- Keeps a 17 g objective lens seated in its cell, in a hand-held binocular that takes knocks of 100 g.
- Datum: the cell's front face. The cell is threaded M32 x 0.5 inside, to a depth of 3.2 mm.
- The lens is 31.4 mm across. Its front land lies 2.4 mm below the datum and is flat between diameters of 30 and 31 mm.
- The full 30 mm of the lens must stay clear.
- A washer with a 31.4 mm hole is later clamped on the datum face. It must not press on this part.
- Goes in and comes out from the front, with a spanner.
- Wanted: 40,000 a year.

The knock amounts to 17 N, so strength does not size this part; the narrow land does. It is a threaded ring with a 30 mm bore, which leaves the lens fully clear. With its edge broken by 0.2 mm, it bears on the land over a width of 0.3.

So narrow a contact must be square to the thread. The ring is turned from 6061 tube with thread, bore and lens face in one chucking, then parted off on the front side, where squareness does not matter. Black anodising keeps the bore from glinting into the beam.

At 2.2 mm long it has just over four turns of thread and ends 0.2 mm below the cell's face, out of the washer's reach. The spanner slot across the front is 1.6 wide and only 0.6 deep, since the wall is just 1 mm including the thread.

CAD program (OpenSCAD, mm):

```openscad
// Objective retainer. Z = 0 is its front, 0.2 mm below the cell's front face; +Z points into the cell, to the lens.

$fn = 192;

BREAK = 0.2;
APERTURE = 30;
RETAINER_M = 32;
RETAINER_H = 2.2;
RING_SLOT = [1.6, 0.6];

// The foot stays as parted off and keeps square edges.
module piece() {
    rotate_extrude()
        polygon([
            [APERTURE / 2, 0],
            [RETAINER_M / 2, 0],
            [RETAINER_M / 2, RETAINER_H - BREAK],
            [RETAINER_M / 2 - BREAK, RETAINER_H],
            [APERTURE / 2 + BREAK, RETAINER_H],
            [APERTURE / 2, RETAINER_H - BREAK]
        ]);
}

module slot() {
    cube([RING_SLOT[0], 50, 2 * RING_SLOT[1]], center = true);
}

difference() {
    piece();
    slot();
}
```
